- One half of the fixed side of a drone's folding arm hinge. A mirrored half meets it at z = 0.
- Datum: centre of the hinge's end face; x outward along the arm, y toward the fold.
- The arm's tongue, 24.5 mm thick over both halves, swings 90° about a pin at (-13, 13). Round the pin it has a boss 20 mm across and 29 mm thick.
- Pin: 8 m6 × 45 mm, centred on z = 0, held fast here. A disc spring 20 mm across bears at z = 16.3.
- Frame and deck clamp the pair at z = ±25 with M4 bolts at (-8, -17.5), (-15, 28) and (-49, ±17.5).
- A cable plug of 15.6 × 8.2 mm must pass lengthwise through the middle.
- A locking sleeve with an internal cone of 6° a side, 38.8 mm across at x = 2, wedges on the pair.
- Thrust: 120 N along z, at x = 522.
- Wet, with farm chemicals; 12,000 a year.

Splitting the hinge at its middle plane opens the cable tunnel and the tongue's slot to the mould, so no slides are needed. At 12,000 a year I die-cast it in A380.

The slot is 12.5 mm deep, which leaves the tongue 0.25 mm. Behind it stands a 3.5 mm skin, and walls run out to the clamping face at 25 mm, thinning with their draft from 3.1 mm to 2.6 mm. The rest is cored away, except the bolts' columns, and a ring and two ribs that hold the pin's boss.

Pin and sleeve share 120 × 0.535 = 64 N m, so the pin must stand square. The spring's seat, 20.5 mm across, and the pin's 7.97 mm hole are therefore machined in one set-up; the hole gives a press fit.

Half of a cone of 6° a side projects 12.5 mm beyond the end face. The sleeve draws both halves together on it and takes up play. The bolt holes are cast.

The model, in FreeCAD:

```python
"""Root half A."""

import math
import FreeCAD as App
import Part
from FreeCAD import Vector

SHUT_OFF = 3  # draft where a mould's halves meet through an opening
CLEAR_M4 = 4.5
STEP = 25
PIVOT = (-13, 13)
PIN_D = 8
PIN_SEAT = 7.97
BUSH_L = 30
DISC_D = 20
DISC_FITTED = 1.3
DISC_SEAT, DISC_FLOOR = DISC_D + 0.5, BUSH_L / 2 + DISC_FITTED
ROOT_H, CHEEK, ROOT_FLOOR = STEP, 12.5, 16
ROOT_BACK = -54.5
ROOT_PLAN = [(ROOT_BACK, -23), (0, -23), (0, 21), (-9, 33.5), (-20.5, 33.5), (-25, 23), (ROOT_BACK, 23)]
ROOT_SLOT = [(-60, -12), (20, -12), (20, 40), (-10, 40), (-10, 26.5), (-12, 24), (-19.5, 24), (-26, 19.5), (-41, 19.5), (-44, 12), (-60, 12)]
ROOT_POCKET = [(-43.5, -20), (-13.5, -20), (-13.5, -12), (-3, -12), (-3, 20), (-5.5, 23), (-22, 23), (-24, 20), (-43.5, 20), (-43.5, 12), (-51.5, 12),
               (-51.5, -12), (-43.5, -12)]
ROOT_CORE = [(-41.5, -19), (-15.5, -19), (-15.5, -15), (-41.5, -15)]
ROOT_BOLTS = [(-8, -17.5), (-15, 28), (-49, -17.5), (-49, 17.5)]
ROOT_NOSE, NOSE_D, NOSE_TAPER = 12.5, 39.2, 6  # the sleeve wedges itself on this cone


def rectangle(w, h, x=0, y=0):
    return [(x - w / 2, y - h / 2), (x + w / 2, y - h / 2), (x + w / 2, y + h / 2), (x - w / 2, y + h / 2)]


def inset(points, by):
    """The anticlockwise outline with each side moved inward."""
    corners, out = [Vector(x, y, 0) for x, y in points], []
    for a, b, c in zip([corners[-1], *corners], corners, [*corners[1:], corners[0]]):
        m, n = (Vector(0, 0, 1).cross(side).normalize() for side in (b - a, c - b))
        out.append(b + (m + n) * (by / (1 + m.dot(n))))
    return out


def outline(points, z=0, r=0, by=0):
    """A closed wire at height z with corners rounded to r, moved inward all round."""
    corners = [p + Vector(0, 0, z) for p in inset(points, by)]
    if not r:
        return Part.makePolygon([*corners, corners[0]])
    arcs = []
    for a, b, c in zip([corners[-1], *corners], corners, [*corners[1:], corners[0]]):
        m, n = (b - a).normalize(), (c - b).normalize()
        turn = math.atan2(m.cross(n).z, m.dot(n))
        radius = r - math.copysign(1, turn) * by
        run = radius * math.tan(abs(turn) / 2)
        middle = b + (n - m).normalize() * (radius / math.cos(turn / 2) - radius)
        arcs.append((b - m * run, middle, b + n * run))
    edges = []
    for arc, after in zip(arcs, [*arcs[1:], arcs[0]]):
        edges.append(Part.Arc(*arc).toShape())
        edges.append(Part.LineSegment(arc[2], after[0]).toShape())
    return Part.Wire(edges)


def prism(points, z0, z1, r, draft):
    """A solid on the outline from z0 to z1. It narrows by the draft on its way."""
    by = abs(z1 - z0) * math.tan(math.radians(draft))
    return Part.makeLoft([outline(points, z0, r), outline(points, z1, r, by)], True, True)


def posts(spots, d, z0, z1, draft):
    """Round bosses or cored holes, d across at z0."""
    h = abs(z1 - z0)
    end = d - 2 * h * math.tan(math.radians(draft))
    way = Vector(0, 0, 1 if z1 > z0 else -1)
    if draft:
        return [Part.makeCone(d / 2, end / 2, h, Vector(x, y, z0), way) for x, y in spots]
    return [Part.makeCylinder(d / 2, h, Vector(x, y, z0), way) for x, y in spots]


def nose_radius(x):
    return NOSE_D / 2 - x * math.tan(math.radians(NOSE_TAPER))


def root_half(stock=0):
    """stock: what the casting has more in the spring's seat and the pin's hole."""
    half = prism(ROOT_PLAN, 0, ROOT_H, 3, 1)

    # the nose, which the sleeve encloses
    tip = ROOT_NOSE + 1
    nose = Part.makeCone(nose_radius(tip), nose_radius(-2), tip + 2, Vector(tip, 0, 0), Vector(-1, 0, 0))
    nose = nose.common(prism(rectangle(2 * ROOT_NOSE, 50), 0, ROOT_H, 0, 1))
    half = half.fuse(nose).removeSplitter()

    half = half.cut(prism(ROOT_SLOT, 0, CHEEK, 0, SHUT_OFF))

    pocket = prism(ROOT_POCKET, ROOT_H, ROOT_FLOOR, 2, 2.5)
    pocket = pocket.cut(posts([PIVOT], DISC_SEAT + 6, ROOT_FLOOR, DISC_FLOOR + 3.5, 2.5)[0])
    pocket = pocket.cut(posts([PIVOT], PIN_D + 7, ROOT_FLOOR, ROOT_H, 2.5)[0])
    for rib in (rectangle(3.2, 12, PIVOT[0], PIVOT[1] + 6), rectangle(12, 3.2, PIVOT[0] + 6, PIVOT[1])):
        pocket = pocket.cut(prism(rib, ROOT_FLOOR, ROOT_H, 0, 2.5))
    half = half.cut(pocket)

    half = half.cut(prism(ROOT_CORE, ROOT_FLOOR, 3.5, 1.5, 2.5))
    holes = posts(ROOT_BOLTS, CLEAR_M4 - 0.1, 0, ROOT_H, -1)
    holes += posts([PIVOT], DISC_SEAT - 2 * stock, CHEEK, DISC_FLOOR - stock, 3 if stock else 0)
    holes += posts([PIVOT], PIN_SEAT - 2 * stock, ROOT_H, CHEEK, 2 if stock else 0)
    for hole in holes:
        half = half.cut(hole)
    return half.removeSplitter()


stock = 0

result = root_half(stock)
Part.show(result)
```
